The valves of a robot gripper live in a pocket in its central block, and the pocket needs closing. The block's open face is 120 x 144 mm and the pocket 106 x 116. From the face's centre, four M4 threads lie at ±45 across and ±65 along.

The valve terminal weighs 220 g, has a 72 x 40 foot and reaches 34 into the pocket. It has four M4 threads at ±28 across and ±14 along, and should come out with the closure, so that a fitter can work on it in the open. Slab dust is everywhere, but this enclosure has no sealing class. We build 300 a year.

This can be a flat plate. The valve terminal hangs on its inner side and comes out when the four outer screws are undone.

I cut it by laser from 3 mm 6061-T6. Even at 5 g the terminal pulls with only 0.22 × 9.81 × 5 = 11 N, so 3 mm is ample. The outline is the block's own 120 x 144 with corners of 1, so no edge stands proud to catch on goods.

All eight holes are 4.5 for M4: four over the block's walls, four over the terminal. They are plain, so button heads lie on the outside and no second operation is needed beyond breaking the edges. There is no bend and no gasket. That keeps out falling grit but not fine dust, which the brief allows.

The part in build123d (millimetres):

```python
"""Block lid. x = 0 is the robot's tool face; the block's open face, centred on y = z = 0, lies at x = -147, and the lid's outside at -150.
Across is y, and along is z."""

import math
from typing import NamedTuple
from build123d import *

FLOOR = Location()
DRILL_POINT, TWIST_POINT = 140, 118  # on the machines, and in a jig
PITCH = {3: 0.5, 4: 0.7, 5: 0.8, 6: 1, 8: 1.25, 10: 1.5, 12: 1.75, 16: 2, 20: 1.5}  # M20 is a cable gland's
TAP_DRILL = {3: 2.5, 4: 3.3, 5: 4.2, 6: 5, 8: 6.8, 10: 8.5, 12: 10.2, 16: 14, 20: 18.5}
CLEARANCE = {3: 3.4, 4: 4.5, 5: 5.5, 6: 6.6, 8: 9, 10: 11, 12: 13.5, 16: 17.5}
COUNTERBORE = {4: 8, 5: 10, 6: 11, 8: 14, 10: 18, 12: 19}
WAYS = {"+X": (1, 0, 0), "-X": (-1, 0, 0), "+Y": (0, 1, 0), "-Y": (0, -1, 0), "+Z": (0, 0, 1), "-Z": (0, 0, -1)}
CENTRE = (0, 0)


def point(side, level, spot=CENTRE):
    """A point from its level along an axis and its two other coordinates, in x, y, z order."""
    xyz = list(spot)
    xyz.insert("XYZ".index(side[-1]), level)
    return xyz


def on(side, level, spot=CENTRE, turn=0):
    """The place at that point whose z looks along side."""
    across = WAYS["+Y" if side[1] == "X" else "+X"]
    return Plane(point(side, level, spot), x_dir=across, z_dir=WAYS[side]).location * Rot(0, 0, turn)


def grid(us, vs):
    return [(u, v) for u in us for v in vs]


def both(v, about=0):
    return about - v, about + v


def rectangle(us, vs, r=0):
    return [(us[0], vs[0], r), (us[1], vs[0], r), (us[1], vs[1], r), (us[0], vs[1], r)]


def outline(corners, axis="Z", level=0):
    """A sketch across the axis through corners (u, v) or (u, v, radius)."""
    spots = [Vector(*point(axis, level, c[:2])) for c in corners]
    ends, edges = [], []
    for k, (corner, here) in enumerate(zip(corners, spots)):
        radius = corner[2] if len(corner) > 2 else 0
        back, ahead = ((spots[(k + n) % len(spots)] - here).normalized() for n in (-1, 1))
        half = math.radians(back.get_angle(ahead)) / 2
        run = radius / math.tan(half) if radius else 0
        ends.append((here + back * run, here + ahead * run))
        if radius:
            crown = here + (back + ahead).normalized() * (radius / math.sin(half) - radius)
            edges.append(Edge.make_three_point_arc(ends[-1][0], crown, ends[-1][1]))
    edges += [Edge.make_line(a[1], b[0]) for a, b in zip(ends, ends[1:] + ends[:1]) if (a[1] - b[0]).length > 1e-6]
    return Face(Wire.combine(edges)[0])


def prism(sketch, axis, start, end, draft=0, mode=Mode.ADD):
    """Extrudes corners, or a sketch that lies at start, to end; it narrows by the draft."""
    face = outline(sketch, axis, start) if isinstance(sketch, list) else sketch.faces()[0]
    way = Vector(WAYS[("+" if end > start else "-") + axis])
    extrude(face if face.normal_at().dot(way) > 0 else -face, abs(end - start), taper=draft, mode=mode)


def revolved(corners, axis="Z", spot=CENTRE, mode=Mode.ADD):
    """Revolves corners (r, level) about the axis through spot."""
    place = on("+" + axis, 0, spot)
    revolve(outline(corners, "Y").moved(place), Axis(place.position, WAYS["+" + axis]), mode=mode)


def disc(d, axis, start, end, spot=CENTRE, bore=0, mode=Mode.ADD):
    revolved(rectangle((bore / 2, d / 2), (start, end)), axis, spot, mode)


class Cut(NamedTuple):
    """A machined feature, made from the side that it is open to."""

    kind: str
    side: str
    level: float  # the mouth of a hole, or the floor of a face
    spots: list
    d: float
    depth: float  # below a hole's mouth, or of the metal over a face
    inner: float = 0  # the cored hole in a bore or face
    spigot: float = 0  # the diameter that a face leaves standing
    sunk: float = 0  # depth of a counterbore
    lead: float = 0  # chamfer at a bore's mouth
    through: bool = False
    rim: list = None

    def below(self, depth):
        return self.level - depth * sum(WAYS[self.side])


def cleared(side, level, m, depth, spots, sunk=0):
    """Clearance holes for screws."""
    return Cut("clear", side, level, spots, m, depth, sunk=sunk, through=True)


PORT_PITCH = {10: 1, 14: 1.5}
PORT_DEPTH = 12


def pilot_hole(cut):
    """Diameter and full depth of the drill that goes before a tap or reamer."""
    if cut.kind == "port":
        return cut.d - PORT_PITCH[cut.d], cut.depth
    if cut.kind == "tap":
        return TAP_DRILL[cut.d], cut.depth + (0 if cut.through else 3 * PITCH[cut.d])
    return cut.d - 0.2, cut.depth + (0 if cut.through else 1.5)


def cavity(cut):
    """The section (r, z) of what a round feature takes away; z = 0 is its level."""
    r, depth = cut.d / 2, cut.depth
    if cut.kind == "face":
        return rectangle((cut.spigot / 2, r), (0, depth))
    if cut.kind == "bore" and cut.lead:
        return [(0, 0), (r + cut.lead, 0), (r, -cut.lead), (r, -depth), (0, -depth)]
    if cut.kind == "clear":
        r = CLEARANCE[cut.d] / 2
        head = [(COUNTERBORE[cut.d] / 2, 0), (COUNTERBORE[cut.d] / 2, -cut.sunk)] if cut.sunk else []
        return [(0, 0), *head, (r, -cut.sunk), (r, -depth), (0, -depth)]
    if cut.kind == "port" or cut.kind in ("tap", "ream") and not cut.through:
        d, end = pilot_hole(cut)
        depth = PORT_DEPTH if cut.kind == "port" else depth
        tip = 0 if cut.through else d / 2 / math.tan(math.radians((TWIST_POINT if cut.kind == "port" else DRILL_POINT) / 2))
        return [(0, 0), (r, 0), (r, -depth), (d / 2, -depth), (d / 2, -end), (0, -end - tip)]
    return rectangle((0, r), (-depth, 0))


def machine(cuts, frame=FLOOR):
    """Takes the features out of the part, one after the other; holes may lie in a frame of their own."""
    for cut in cuts:
        if cut.rim:
            prism(cut.rim, cut.side[1], cut.level, cut.below(-cut.depth), mode=Mode.SUBTRACT)
        else:
            tool = Solid.revolve(outline(cavity(cut), "Y"), 360, Axis.Z)
            with Locations(*[frame * on(cut.side, cut.level, spot) for spot in cut.spots]):
                add(tool, mode=Mode.SUBTRACT)


class Plate(NamedTuple):
    """A flat piece: its outline (corners, or a diameter) across an axis, the levels of its faces, cut holes and later features."""

    rim: object
    axis: str
    span: tuple
    holes: list = ()
    cuts: list = ()


COVER = 3
ADAPTER_THICK = 20
BLOCK_SPAN = (-147, -ADAPTER_THICK)
BLOCK_HALF = (60, 72)
LID_SPOTS = grid(both(45), both(65))
LID_OUTSIDE = BLOCK_SPAN[0] - COVER
VALVE_SPOTS = grid(both(28), both(14))
LID_HOLES = cleared("-X", LID_OUTSIDE, 4, COVER, LID_SPOTS + VALVE_SPOTS)
BLOCK_LID = Plate(rectangle(both(BLOCK_HALF[0]), both(BLOCK_HALF[1]), 1), "X", (LID_OUTSIDE, BLOCK_SPAN[0]), [LID_HOLES])
plate = BLOCK_LID
machined = True

with BuildPart() as part:
    if isinstance(plate.rim, list):
        prism(plate.rim, plate.axis, *plate.span)
    else:
        disc(plate.rim, plate.axis, *plate.span)
    machine([*plate.holes, *(plate.cuts if machined else ())])

result = part.part
```
